A sheet cover hides the column of a palletizing robot. This part is its flank, one on the left and one on the right, so 24 are needed a year.

- The cover stands on a steel deck and is 1,363.5 mm high and 440 mm wide outside. It runs 310 mm from the cabinet's rear edge to its own back face.
- A bent panel forms the cover's top and back. It fits between the two flanks and is joined to them permanently, with flush corners.
- Panels 1.5 mm thick stand inside the front and back edges of each flank.
- The deck has three M6 threads for each flank, 18 mm in from its outer face: one at the middle of the 310 mm and one 110 mm to each side. The screws have 12 mm washers.
- The finished cover is lowered over the column as one piece, and its welding may leave it slightly out of true.
- It carries no load from the arm.

Since the cover only carries itself, 1.5 mm DC01 is enough, laser-cut and bent once. The panel is plain up to its top edge, so the bent panel can be welded against its inner face and the seam ground flush.

At the foot a flange turns inward with 30 mm of flat, which puts the deck's threads at its middle. Its three holes are 8 mm for M6 screws. That leaves 1 mm all round for the weldment's scatter, and the washers still cover the holes.

The flange stops 3 mm short of the panel's edges, which clears the 1.5 mm panels at front and back. Holes and flange are symmetrical about the middle, so the same piece turned round serves left and right.

The part in CadQuery (millimetres):

```python
"""Cover side, drawn lying on its outer face (z = 0): y runs up from the deck, x along the 310 mm from their middle, and z into the cover."""

from math import cos, radians, sin
import cadquery as cq

COLUMN_TOP = 1524
DECK_Z = 162
SHEET, BEND_R = 1.5, 1.5
BEND = SHEET + BEND_R
CAB_BACK = -145
COVER_BACK = 165
COVER_LIP = 30
COVER_SCREW_PITCH = 110

COVER_L = COVER_BACK - CAB_BACK

half = COVER_L / 2 - 2 * SHEET
s, c = sin(radians(45)), cos(radians(45))

blank = (
    cq.Workplane("XY", origin=(0, BEND, 0))
    .box(COVER_L, COLUMN_TOP + SHEET - DECK_Z - BEND, SHEET, centered=(True, False, False))
)

flange = (
    cq.Workplane("YZ")
    .moveTo(BEND, 0)
    .threePointArc((BEND - BEND * c, BEND - BEND * s), (0, BEND))
    .lineTo(0, BEND + COVER_LIP)
    .lineTo(SHEET, BEND + COVER_LIP)
    .lineTo(SHEET, BEND)
    .threePointArc((BEND - BEND_R * c, BEND - BEND_R * s), (BEND, SHEET))
    .close()
    .extrude(half, both=True)
)

holes = (
    cq.Workplane("XZ", origin=(0, 0, BEND + COVER_LIP / 2))
    .rarray(COVER_SCREW_PITCH, 1, 3, 1)
    .circle(8 / 2)
    .extrude(-SHEET)
)

result = blank.union(flange).cut(holes)
```
